Design the front tire of a pool cleaner. It has to grip wet tile and plaster, and an owner must be able to change it by hand. Once a turn it should also lift its corner of the machine by 4 to 8 mm, to rock it off drains and steps.

The rolling radius is 101.5. The wheel's rim has radius 79.3, with a raised band of 80.3 over the middle 18. Across it stand 42 evenly spaced ribs, 3 thick and 19.4 wide, up to radius 86.8. From the wheel's middle plane, the cleaner's side is 16.6 away.

A jammed wheel can put 15 N·m between wheel and tire. Chlorine, salt and sun all reach it. Quantity: 120,000 a year.

The tire has to stretch over the wheel's ribs and then hold on them, which calls for an elastic material. I use TPU, in a polyether grade with UV stabiliser, because polyester grades break down in warm water. Its bore of 79.4 must pass 86.8, a stretch of 9%.

Inside, a channel 19.8 wide drops over the ribs and stops the tire from walking sideways. A key stands on each side of every rib. At 15 N·m each rib takes 15 / 0.085 / 42 = 4.2 N, so no glue is needed.

The tread has 84 cross ribs, 12 high, 3.6 thick at the root and 2 at the tip, on a band 2.75 thick. They bend and wipe the floor. Marks on the ends of 18 ribs, at radius 98.5, show wear.

One hump reaches radius 107.3 and lifts the wheel 5.8. It is hollow, with walls of about 3, because solid it would be 12.6 thick and would sink in the mould. The width of 25.4, with 0.3 more a side for the marks, leaves 3.6 to the cleaner's side. Two tread rings draw off first, then the tire is stretched off its core.

The model, in build123d:

```python
"""Front tire. With a hollow hump, which rocks the cleaner off drains and steps."""

from functools import cache
from math import atan2, cos, hypot, pi, sin, tan
from build123d import *

TIRE_R = 101.5
FAR = 160  # the hump's hollow is cut out to here
TIRE_HALF, TIP_HALF = 12.7, 12
TIRE_BORE_R, TIRE_ROOT_R = 79.4, 89.5
CHANNEL_HALF = 9.9  # the channel that takes the wheel's ribs
KEY_R, KEY_T = 83, 2  # keys in that channel, one on each side of a rib
RIBS, RIB_ROOT, RIB_TIP = 84, 3.6, 2  # count, and thickness at root and tip
WEAR_RIBS, WEAR_R = 9, 98.5
HUMP_R, HUMP_AT, HUMP_HOLE_R = 6.3, 101, 3.2  # on the front tires only
GRIPS = 42
GRIP_R = 86.8
GRIP_T = 3


def corners(points, grow):
    """Each corner (u, v) or (u, v, radius), moved outward by grow: where it starts, its middle, its end, its centre and its turn."""
    flat = [Vector(*p[:2]) for p in points]
    way = 1 if sum(a.cross(b).Z for a, b in zip(flat, flat[1:] + flat[:1])) > 0 else -1
    found = []
    for k, point in enumerate(points):
        come, go = (flat[k] - flat[k - 1]).normalized(), (flat[(k + 1) % len(flat)] - flat[k]).normalized()
        normals = Vector(come.Y + go.Y, -come.X - go.X) * way
        at = flat[k] + normals * (grow / (1 + come.dot(go)))
        turn = atan2(come.cross(go).Z, come.dot(go))
        radius = point[2] + grow * (way if turn > 0 else -way) if len(point) > 2 and point[2] else 0
        if radius <= 0:
            found.append((at, None, at, None, turn))
            continue
        inward, reach = (go - come).normalized(), radius * tan(abs(turn) / 2)
        centre = at + inward * (radius / cos(turn / 2))
        found.append((at - come * reach, centre - inward * radius, at + go * reach, centre, turn))
    return found


def outline(points, grow=0.0, z=0.0):
    """The closed line through those corners."""
    found, up, edges = corners(points, grow), Vector(0, 0, z), []
    for (start, middle, end, _, _), after in zip(found, found[1:] + found[:1]):
        if middle is not None:
            edges.append(Edge.make_three_point_arc(start + up, middle + up, end + up))
        if (after[0] - end).length > 1e-6:
            edges.append(Edge.make_line(end + up, after[0] + up))
    return Wire(edges)


def sketch(points, plane=Plane.XY):
    """That outline as a face on a plane, to extrude."""
    face = Face(outline(points))
    return (face if face.normal_at().Z > 0 else -face).transform_shape(plane.reverse_transform)


def section(points, plane=Plane.XY):
    """Corners given as (radius, height), as a face to revolve about the plane's normal."""
    return sketch(points, Plane.XZ).transform_shape(plane.reverse_transform)


def prism(points, start, end, plane=Plane.XY, grow=0.0):
    """A straight extrusion along the plane's normal."""
    return Solid.extrude(Face(outline(points, grow, start)), (0, 0, end - start)).transform_shape(plane.reverse_transform)


def block(x, y, z):
    return Solid.make_box(abs(x[1] - x[0]), abs(y[1] - y[0]), abs(z[1] - z[0]), Plane((min(x), min(y), min(z))))


def oblong(u, v, radius=0):
    return [(u[0], v[0], radius), (u[1], v[0], radius), (u[1], v[1], radius), (u[0], v[1], radius)]


def repeated(points, count):
    """Corners, patterned round the origin."""
    return [p for k in range(count) for p in swung(points, 2 * pi * k / count)]


def polar(radius, angle):
    return radius * cos(angle), radius * sin(angle)


def swung(points, angle):
    """Corners, turned about the origin."""
    return [(*polar(hypot(p[0], p[1]), atan2(p[1], p[0]) + angle), *p[2:]) for p in points]


@cache
def tire():
    rib = [(TIRE_ROOT_R, -RIB_ROOT / 2), (TIRE_R, -RIB_TIP / 2, 0.9), (TIRE_R, RIB_TIP / 2, 0.9), (TIRE_ROOT_R, RIB_ROOT / 2)]
    side = [(TIRE_BORE_R, CHANNEL_HALF), (TIRE_BORE_R, TIRE_HALF), (TIRE_ROOT_R + 1, TIRE_HALF), (TIRE_R + 1, TIP_HALF)]
    band = [(GRIP_R - 0.05, CHANNEL_HALF), *side, *((r, -z) for r, z in reversed(side)), (GRIP_R - 0.05, -CHANNEL_HALF)]
    with BuildPart() as part:
        revolve(section(band), Axis.Z)
        extrude(sketch(repeated(rib, RIBS)), TIRE_HALF + 1, both=True, mode=Mode.INTERSECT)
        # Keys, by which the wheel's ribs drive the tire
        with PolarLocations(0, GRIPS):
            add([block((KEY_R, GRIP_R + 0.5), (way * (GRIP_T / 2 + 0.15), way * (GRIP_T / 2 + 0.15 + KEY_T)), (-CHANNEL_HALF - 1, CHANNEL_HALF + 1))
                for way in (-1, 1)])
        # Two groups of wear marks on the ribs' ends
        mark = prism(oblong((WEAR_R - 1.6, WEAR_R + 1.6), (-0.9, 0.9)), -TIRE_HALF - 0.3, TIRE_HALF + 0.3)
        add([mark.rotate(Axis.Z, 360 * (first + k) / RIBS) for first in (RIBS // 4 - 5, 3 * RIBS // 4 - 5) for k in range(WEAR_RIBS)])
    return part.part


outside = [(TIRE_ROOT_R - 1, -HUMP_R), (HUMP_AT + HUMP_R, -HUMP_R, HUMP_R - 0.2), (HUMP_AT + HUMP_R, HUMP_R, HUMP_R - 0.2),
    (TIRE_ROOT_R - 1, HUMP_R)]
hollow = oblong((TIRE_ROOT_R + 2, HUMP_AT + HUMP_HOLE_R), (-HUMP_HOLE_R, HUMP_HOLE_R), HUMP_HOLE_R - 0.2)
with BuildPart() as part:
    add(tire())
    add(prism(outside, 0.2 - TIRE_HALF, TIRE_HALF - 0.2).rotate(Axis.Z, 180 / RIBS))
    add(prism(hollow, -FAR, FAR).rotate(Axis.Z, 180 / RIBS), mode=Mode.SUBTRACT)

result = part.part
```
